Hood over the drives on a robot's outer arm. Datum: elbow axis, z = 0 on the arm's ledge, x toward the tool shaft.

- Ledge: end radii 49 and 44.5 on 200 mm centres, flanks bowed to R1200; a lip 9 high stands 3.6 mm inside. Two M4 threads at the rear, at 150° and 210°, z = 4.5.
- Two brackets, 83 mm apart outside, support it at z = 180; M3 screws at (-11, ±29) and (61, ±22).
- Deck panel between them, x -33 to 56, up to 52 wide, top at z = 183. A conduit rises from it; the hood must lift off over that with all leads joined.
- Motors reach z = 163 up to x = 123.
- Shaft at x = 200 with a 30 mm collar, passing in and out at the top.
- Rear access to leads, z 108 to 168. A separate rear cover closes it, held by the two M3 screws at x = -11.
- 300 a year, in the deck panel's colour.

A deep hood with curved flanks would need many joints in sheet metal. I have it moulded in ABS with a 3 mm wall and then painted. At 300 a year the tool must serve for several years.

The hood tapers from the ledge up, by 1° at the elbow end and more at the nose, so it leaves the tool downward. Only the rear access opening and a shallow sunk field on the left flank need slides. The two rear screw holes are drilled afterwards.

Its deck lies at z = 183, flush with the panel, and slopes beyond x = 100 to a saddle at 151; the slope still clears the motors. The deck's opening follows the panel's outline with 0.8 mm all round. The panel stays on its brackets while the hood slides up the conduit.

A round tower encloses the shaft and ends at 195 mm, with a 37 mm hole that clears the collar by 3.5 mm.

The model, in build123d:

```python
"""Cover."""

import functools
import math
from build123d import *

OUTER_L = 200
CLEAR = {3: 3.4, 4: 4.5, 5: 5.5, 6: 6.6, 8: 9}
FIELD_CORNER = 4
OUTER_PLAN = (49, 44.5, 1200)
COVER_WALL, COVER_EDGE, TOWER_PROUD = 3, 5, 0.3
COVER_ROWS = [(0, 49, 44.5), (97, 47.3, 41), (195, 45.6, 35.4)]  # height, radius at the elbow and at the nose
DECK_Z, DECK_END, SADDLE_Z, SADDLE_FROM = 183, 100, 151, 158
SADDLE_BLEND, DECK_BLEND, TOWER_BLEND, SHAFT_HOLE_D = 50, 25, 2, 37
COVER_FIELD_X, COVER_FIELD_Z, COVER_FIELD_DEPTH = (7, 56), (115, 137), 0.6  # sunk field on the left flank
DECK_GAP = 0.8
DECK_ENDS = [(-20, 10, 13), (44, 14, 12)]
DECK_SCREWS = [(x, side * y) for x, y in ((-11, 29), (61, 22)) for side in (1, -1)]  # cover to brackets
WINDOW_W, WINDOW_Z = 52, (108, 168)  # service opening under the rear cover
COVER_SCREW_ANGLES, COVER_SCREW_Z = (150, 210), 4.5  # at the rear


def polar(radius, angle):
    return radius * math.cos(math.radians(angle)), radius * math.sin(math.radians(angle))


def flank(plan, length):
    """Where a bowed flank leaves the first end's circle, and where it meets the other's."""
    r0, r1, bow = plan
    x = ((bow - r0) ** 2 - (bow - r1) ** 2 + length**2) / (2 * length)
    y = math.sqrt((bow - r0) ** 2 - x**2)
    return (-x * r0 / (bow - r0), y * r0 / (bow - r0)), (length + (length - x) * r1 / (bow - r1), y * r1 / (bow - r1))


def inset(plan, by):
    return tuple(r - by for r in plan)


DECK_UNDER = DECK_Z - COVER_WALL


def turned(profile, mode=Mode.ADD):
    """Revolves (radius, z) points about z."""
    with BuildSketch(Plane.XZ) as section:
        Polygon(*profile, align=None)
    revolve(section.sketch, Axis.Z, mode=mode)


def top(z):
    return Plane.XY.offset(z)


def side_face(radius, angle, z):
    """A face that looks outward from the z axis."""
    return Plane((*polar(radius, angle), z), x_dir=(0, 0, 1), z_dir=(*polar(1, angle), 0))


def sunk(face, points, profile):
    """Cuts a round hole of (radius, depth) points into the face at each point."""
    with BuildPart(mode=Mode.PRIVATE) as tool:
        turned([(0, -profile[0][1]), *((r, -depth) for r, depth in profile), *([(0, -profile[-1][1])] if profile[-1][0] else [])])
    with Locations(*(face.location * Location(p) for p in points)):
        add(tool.part, mode=Mode.SUBTRACT)


def drilled(face, points, d, depth, above=0):
    sunk(face, points, [(d / 2, -above), (d / 2, depth)])


def arm_outline(plan, length, z=0):
    """Two round ends joined by bowed flanks."""
    (x0, y0), (x1, y1) = flank(plan, length)
    with BuildSketch(top(z)) as outline:
        with BuildLine():
            ThreePointArc((x0, y0), (-plan[0], 0), (x0, -y0))
            RadiusArc((x0, -y0), (x1, -y1), -plan[2])
            ThreePointArc((x1, -y1), (length + plan[1], 0), (x1, y1))
            RadiusArc((x1, y1), (x0, y0), -plan[2])
        make_face()
    return outline.sketch


def pad(plane, x0, x1, y0, y1, corner):
    with BuildSketch(plane) as outline:
        with Locations(((x0 + x1) / 2, (y0 + y1) / 2)):
            RectangleRounded(x1 - x0, y1 - y0, corner)
    return outline.sketch


def band(circles, plane=Plane.XY):
    """The outline of a band round (x, y, radius) circles, taken anticlockwise."""
    ways = [math.atan2(b[1] - a[1], b[0] - a[0]) - math.acos((a[2] - b[2]) / math.dist(a[:2], b[:2])) for a, b in zip(circles, circles[1:] + circles[:1])]
    on = lambda c, way: (c[0] + c[2] * math.cos(way), c[1] + c[2] * math.sin(way))
    with BuildSketch(plane) as outline:
        with BuildLine():
            for k, c in enumerate(circles):
                ThreePointArc(on(c, ways[k - 1]), on(c, ways[k - 1] + (ways[k] - ways[k - 1]) % math.tau / 2), on(c, ways[k]))
                Line(on(c, ways[k]), on(circles[(k + 1) % len(circles)], ways[k]))
        make_face()
    return outline.sketch


def cover_screw_face(angle, radius, z):
    return side_face(radius, angle, z + COVER_SCREW_Z)


def panel_outline(z, grow=0):
    rear, front = DECK_ENDS
    return band([(x, side * y, r + grow) for (x, y, r), side in ((rear, -1), (front, -1), (front, 1), (rear, 1))], top(z))


@functools.cache
def cover_body(wall):
    """The cover as a solid, or with a wall the room inside: a tapering hull with deck and saddle, and the tower round the shaft."""
    height, ramp = COVER_ROWS[-1][0], math.atan2(DECK_Z - SADDLE_Z, SADDLE_FROM - DECK_END)
    slip = wall * math.tan(ramp / 2)
    with BuildPart() as body:
        loft([arm_outline(inset((rear, nose, OUTER_PLAN[2]), wall), OUTER_L, z) for z, rear, nose in COVER_ROWS])
        with BuildSketch(Plane.XZ) as above:
            Polygon((-60, DECK_Z - wall), (DECK_END - slip, DECK_Z - wall), (SADDLE_FROM - slip, SADDLE_Z - wall), (260, SADDLE_Z - wall), (260, height + 9), (-60, height + 9), align=None)
            fillet(above.vertices().sort_by_distance((DECK_END, DECK_Z))[0], DECK_BLEND - wall)
            fillet(above.vertices().sort_by_distance((SADDLE_FROM, SADDLE_Z))[0], SADDLE_BLEND + wall)
        extrude(amount=60, both=True, mode=Mode.SUBTRACT)
        fillet([e for e in body.edges() if e.bounding_box().min.Z > SADDLE_Z - 5 and e.bounding_box().size.X > 1], COVER_EDGE - wall)
        with BuildSketch(Plane.XZ) as tower:
            with BuildLine():
                rim = [(OUTER_L + nose + TOWER_PROUD - wall, min(z, height - wall)) for z, _, nose in COVER_ROWS]
                ThreePointArc(*rim)
                Polyline(rim[-1], (OUTER_L, height - wall), (OUTER_L, 0), rim[0])
            make_face()
            fillet(tower.vertices().sort_by_distance(rim[-1])[0], COVER_EDGE - wall)
        revolve(axis=Axis((OUTER_L, 0, 0), (0, 0, 1)))
        fillet(body.edges().sort_by_distance((OUTER_L - COVER_ROWS[-1][2], 0, SADDLE_Z))[0], TOWER_BLEND + min(wall, TOWER_BLEND))  # round the tower's foot, running out on the flanks
    return body.part


def window_block(reach):
    """What the service opening takes out of the cover's rear wall."""
    with BuildPart(mode=Mode.PRIVATE) as block:
        extrude(pad(Plane.YZ.offset(-WINDOW_W / 2), -WINDOW_W / 2, WINDOW_W / 2, *WINDOW_Z, 8), WINDOW_W / 2 - reach)
    return block.part


def field_block(reach):
    """What the sunk field takes out of the cover's left flank."""
    with BuildPart(mode=Mode.PRIVATE) as block:
        extrude(pad(Plane.XZ, *COVER_FIELD_X, *COVER_FIELD_Z, FIELD_CORNER), -reach)
        add(cover_body(COVER_FIELD_DEPTH), mode=Mode.SUBTRACT)
    return block.part


@functools.cache
def cover_moulding():
    height = COVER_ROWS[-1][0]
    with BuildPart() as cover:
        add(cover_body(0))
        add(cover_body(COVER_WALL), mode=Mode.SUBTRACT)
        extrude(panel_outline(DECK_UNDER, DECK_GAP), COVER_WALL, mode=Mode.SUBTRACT)  # lets the cover slide up the conduit, with all leads plugged
        add(window_block(OUTER_PLAN[0] + 1), mode=Mode.SUBTRACT)
        add(field_block(OUTER_PLAN[0] + 5), mode=Mode.SUBTRACT)
        drilled(top(DECK_Z), DECK_SCREWS, 4, DECK_Z - DECK_UNDER)
        drilled(top(height), [(OUTER_L, 0)], SHAFT_HOLE_D, COVER_WALL)
    return cover.part


with BuildPart() as cover:
    add(cover_moulding())
    for angle in COVER_SCREW_ANGLES:
        drilled(cover_screw_face(angle, OUTER_PLAN[0] + 1, 0), [(0, 0)], CLEAR[4], 2 * COVER_WALL)

result = cover.part
```
